- Job: the bottom of a driverless car carrier's centre frame. It carries two lifting jacks and ties the frame's sides together.
- Datum: the frame's middle, X lengthwise, Y across.
- It fills the space between two steel side rails, inner faces at Y ±376, and two end plates, inner faces at X ±871.
- Jacks stand at X -380 and 180. Each has four M12 screws at (±65, -196) and (±90, 97) from its axis, through a foot 20 mm thick.
- The jack at X -380 presses with up to 31 kN. Its foot may sink by 6 mm at most.
- Scissor lugs stand on it at X -730, Y ±264 to ±324; 35 mm square posts at X -490 and 320, Y ±235.
- A camera at (-100, 110) looks down through a clear 50 mm circle. It has M5 screws at X ±45 from there.
- M5 screws also at (20, 165), (120, 165), (550, 215) and (690, 215).
- Mass counts. 100 a year.

The sinking limit sets the thickness. Between the windows on either side, a strip 480 mm wide spans 752 mm from rail to rail under the heavier jack. Taken as freely supported, 31 kN bends a 20 mm plate by 4.1 mm, at about 182 MPa. A 15 mm plate would bend by 9.7 mm and fail.

S355 plate, 1,742 x 752 mm, is cut to its outline, drilled and tapped, and welded in. At 20 mm it takes the M12 threads directly, so the jacks need no nuts underneath.

Four windows with 30 mm corners save about 39 kg. They lie clear of jacks, lugs and posts. The camera looks through a 52 mm hole.

The model, in CadQuery:

```python
"""Frame floor."""

import cadquery as cq

RIVET_NUT_HEAD = 2
CAB_X = 885
CAB_BACK = 478
FLOOR_T = 20
RAIL = (100, 250, 6)
JOINT_X = CAB_X + 1
END_PLATE_T = 15
FRAME_X = JOINT_X - END_PLATE_T
RAIL_Y = CAB_BACK - RIVET_NUT_HEAD - RAIL[0]
JACK_X = (-380, 180)
JACK_BOLTS = [(s * x, y) for s in (-1, 1) for x, y in ((65, -196), (90, 97))]
FLOOR_CAMERA_AT = (-100, 110)
WIRE_AT = (70, 165)
LOWERING_AT = (620, 215)
DEVICE = {"Draw-wire encoder": (80, 70, 90), "Floor camera": (70, 70, 55), "Lowering brake": (120, 60, 60)}
EAR = 10


def pair(at, pitch):
    return [(at[0] + s * pitch / 2, at[1]) for s in (-1, 1)]


def shifted(points, *origins):
    return [(x + u, y + v) for u, v in origins for x, y in points]


def span(x0, x1, y0, y1, radius):
    """A rounded block between its limits, as thick as the floor."""
    return (
        cq.Workplane("XY", origin=((x0 + x1) / 2, (y0 + y1) / 2, 0))
        .rect(x1 - x0, y1 - y0)
        .extrude(FLOOR_T)
        .edges("|Z")
        .fillet(radius)
    )


def device_screws(name, *places):
    return shifted(pair((0, 0), DEVICE[name][0] + 2 * EAR), *places)


floor = cq.Workplane("XY").rect(2 * FRAME_X, 2 * RAIL_Y).extrude(FLOOR_T)
for x0, x1, y0, y1 in ((-820, -680, -220, 220), (-200, 0, -260, -10), (720, 820, -260, 260), (400, 690, -200, 100)):
    floor = floor.cut(span(x0, x1, y0, y1, 30))

floor = (
    floor.faces(">Z")
    .workplane(origin=(0, 0, FLOOR_T))
    .tag("top")
    .pushPoints([FLOOR_CAMERA_AT])
    .hole(2 * 26)
    .workplaneFromTagged("top")
    .pushPoints(shifted(JACK_BOLTS, *[(x, 0) for x in JACK_X]))
    .hole(12)
    .workplaneFromTagged("top")
    .pushPoints(device_screws("Floor camera", FLOOR_CAMERA_AT) + device_screws("Draw-wire encoder", WIRE_AT) + device_screws("Lowering brake", LOWERING_AT))
    .hole(5)
)

result = floor
```
